One upright carries the whole picking arm on its turning plate. Heights are from the plate's top, distances from the waist axis.

- Arm: a level hollow shaft, 252 mm up, its end face 82 mm out. It has a 25 mm spigot 4 mm long, and on a 40 mm circle four M6 threads at 45° and a 5 mm dowel at its side.
- Plate: M6 screws from below, 89 and 105 mm out, 28 mm either side; two 4 mm dowels, 97 mm out, 16 mm either side.
- A 7 mm cable arrives level from the waist axis, 7.5 mm up. It climbs inside and turns into the shaft.
- A flat 1.5 mm lid closes the outer face, for access.
- Covers take M4 screws in both edges, 52 and 137 mm up, 88 mm out. They leave 107 mm across.

Loads: 46 N m about the shaft, and 25 N sideways at the blade, 645 mm out. Little twist is allowed.

The sideways cut twists the column with 25 N x 0.645 m = 16 N m, so stiffness in twist decides its shape. An open channel would be weak there. I mill a tray whose lid makes it a closed box, about 57 times as stiff, and the cable gets its duct as well.

It starts as 100 x 30 mm flat bar of 6061-T6 aluminium. The side walls are 6 mm, enough for M3 lid threads and the covers' M4. The floor is 2 mm. Pocket corners of 11 mm radius let a stout cutter reach 28 mm deep.

The foot stays solid for 14 mm, for four M6 threads and two dowel holes. A slot 14 mm wide and 22 mm high lets the cable in.

At the shaft the head is 12 mm thick, with a 25 mm bore, four 6.6 mm holes and a dowel hole. Behind it the bar is cut away, so the screws and the cable's bend have room.

The part in CadQuery (millimetres):

```python
"""Column. The origin lies on the shaft's axis, in the face that meets the shaft's end: 252 mm above the plate's top and 82 mm out from the waist axis. y points up, z outward."""

import cadquery as cq

SIDES = (1, -1)


def row(first, last, count):
    return [first + (last - first) * k / (count - 1) for k in range(count)]


def corners(dx, dy, centre=(0, 0)):
    return [(centre[0] + i * dx / 2, centre[1] + j * dy / 2) for i in SIDES for j in SIDES]


CLEAR = {2: 2.4, 3: 3.4, 4: 4.5, 5: 5.5, 6: 6.6, 8: 9}
PITCH = {2: 0.4, 3: 0.5, 4: 0.7, 5: 0.8, 6: 1, 8: 1.25}
LEAD_IN = 0.4
DOWEL = (5, 12)
SHOULDER_Z = 653
WAIST_Z = 345  # origin of the waist drive, whose z points down
COLUMN_FACES, COLUMN_HALF, COLUMN_TOP = (82, 94), 50, 34
F6805 = (25, 37, 7, 40, 1.5)
WAIST_FLANGE = (-44, -36)
TURNTABLE_T = 12
TURNTABLE_Z = WAIST_Z - WAIST_FLANGE[0]
COLUMN_FOOT = TURNTABLE_Z + TURNTABLE_T - SHOULDER_Z
COLUMN_MID = sum(COLUMN_FACES) / 2
COLUMN_DEPTH, COLUMN_WALL, COLUMN_WEB, COLUMN_SOLE, COLUMN_POCKET_R, COLUMN_NOTCH = 30, 6, 2, 14, 11, (14, 22)
COLUMN_HEAD, COLUMN_WALL_TOP, COLUMN_LID_TOP = -28, 10, -22  # the head begins, the walls end, the lid ends below the shoulder's screws
COLUMN_BACK = COLUMN_FACES[0] + COLUMN_DEPTH
COLUMN_SCREWS = corners(16, 56, (COLUMN_BACK - COLUMN_DEPTH / 2, 0))
COLUMN_DOWELS, COLUMN_COVER_SCREWS = [(COLUMN_BACK - COLUMN_DEPTH / 2, s * 16) for s in SIDES], (-200, -115)
COLUMN_DOWEL = (4, 16)  # both are pressed into the column's foot; the turntable has a hole for the first and a slot for the second
COLUMN_LID_SCREWS = [(s * (COLUMN_HALF - COLUMN_WALL / 2), y) for s in SIDES for y in row(COLUMN_FOOT + COLUMN_SOLE / 2, COLUMN_LID_TOP - 6, 6)] + [(s * 16, COLUMN_FOOT + COLUMN_SOLE / 2) for s in SIDES]
JOINT_D = F6805[0]
SHOULDER_PCD = 40
SHOULDER_DOWEL = (SHOULDER_PCD / 2, 0)


def block(x0, x1, y0, y1, z0, z1):
    return cq.Workplane("XY").box(x1 - x0, y1 - y0, z1 - z0, centered=False).translate((x0, y0, z0))


def both_sides(half):
    """A symmetric outline from its half at +x."""
    return half + [(-x, y) for x, y in half[::-1]]


COLUMN_OUTLINE = both_sides([(COLUMN_HALF, COLUMN_FOOT), (COLUMN_HALF, COLUMN_TOP - 10), (COLUMN_HALF - 10, COLUMN_TOP)])
COLUMN_FOOT_SCREWS, COLUMN_FOOT_DOWELS = ([(y, x - COLUMN_FACES[0]) for x, y in points] for points in (COLUMN_SCREWS, COLUMN_DOWELS))
COLUMN_EDGE_SCREWS = [(y, COLUMN_MID - COLUMN_FACES[0]) for y in COLUMN_COVER_SCREWS]
COLUMN_LID_THREAD = 8

t, inside = COLUMN_FACES[1] - COLUMN_FACES[0], COLUMN_HALF - COLUMN_WALL

pocket = (
    cq.Workplane("XY", origin=(0, (COLUMN_FOOT + COLUMN_SOLE + COLUMN_HEAD) / 2, COLUMN_WEB))
    .rect(2 * inside, COLUMN_HEAD - COLUMN_FOOT - COLUMN_SOLE)
    .extrude(COLUMN_DEPTH)
    .edges("|Z")
    .fillet(COLUMN_POCKET_R)
)
# cable way
notch = (
    cq.Workplane("XY", origin=(0, COLUMN_FOOT, 0))
    .slot2D(2 * COLUMN_NOTCH[1], COLUMN_NOTCH[0], 90)
    .extrude(COLUMN_DEPTH)
)

column = (
    cq.Workplane("XY")
    .polyline(COLUMN_OUTLINE)
    .close()
    .extrude(COLUMN_DEPTH)
    .cut(block(-COLUMN_HALF, COLUMN_HALF, COLUMN_WALL_TOP, COLUMN_TOP, t, COLUMN_DEPTH))
    .cut(block(-inside, inside, COLUMN_HEAD - COLUMN_POCKET_R, COLUMN_TOP, t, COLUMN_DEPTH))
    .cut(pocket)
    .cut(notch)
)

# the joint's bore, with a lead-in at its mouth
column = (
    column.cut(cq.Workplane("XY").circle(JOINT_D / 2).extrude(t))
    .faces("<Z")
    .edges(cq.selectors.RadiusNthSelector(-1))
    .chamfer(LEAD_IN)
)

# the shoulder's screws and dowel
column = column.cut(cq.Workplane("XY").polarArray(SHOULDER_PCD / 2, 45, 360, 4).circle(CLEAR[6] / 2).extrude(t))
column = column.cut(cq.Workplane("XY").center(*SHOULDER_DOWEL).circle(DOWEL[0] / 2).extrude(t))

# blind tapped holes for the lid: the thread, and the tap drill three pitches deeper
column = (
    column.copyWorkplane(cq.Workplane("XY", origin=(0, 0, COLUMN_DEPTH)))
    .pushPoints(COLUMN_LID_SCREWS)
    .circle(3 / 2)
    .cutBlind(-COLUMN_LID_THREAD)
    .pushPoints(COLUMN_LID_SCREWS)
    .circle((3 - PITCH[3]) / 2)
    .cutBlind(-(COLUMN_LID_THREAD + 3 * PITCH[3]))
)

# screws and dowels in the foot
column = (
    column.copyWorkplane(cq.Workplane("XZ", origin=(0, COLUMN_FOOT, 0)))
    .pushPoints(COLUMN_FOOT_SCREWS)
    .circle(6 / 2)
    .cutBlind(-COLUMN_SOLE)
    .pushPoints(COLUMN_FOOT_DOWELS)
    .circle(COLUMN_DOWEL[0] / 2)
    .cutBlind(-10)
)

# cover screws, through both walls
column = column.cut(
    cq.Workplane("YZ", origin=(-COLUMN_HALF, 0, 0))
    .pushPoints(COLUMN_EDGE_SCREWS)
    .circle(4 / 2)
    .extrude(2 * COLUMN_HALF)
)

result = column
```
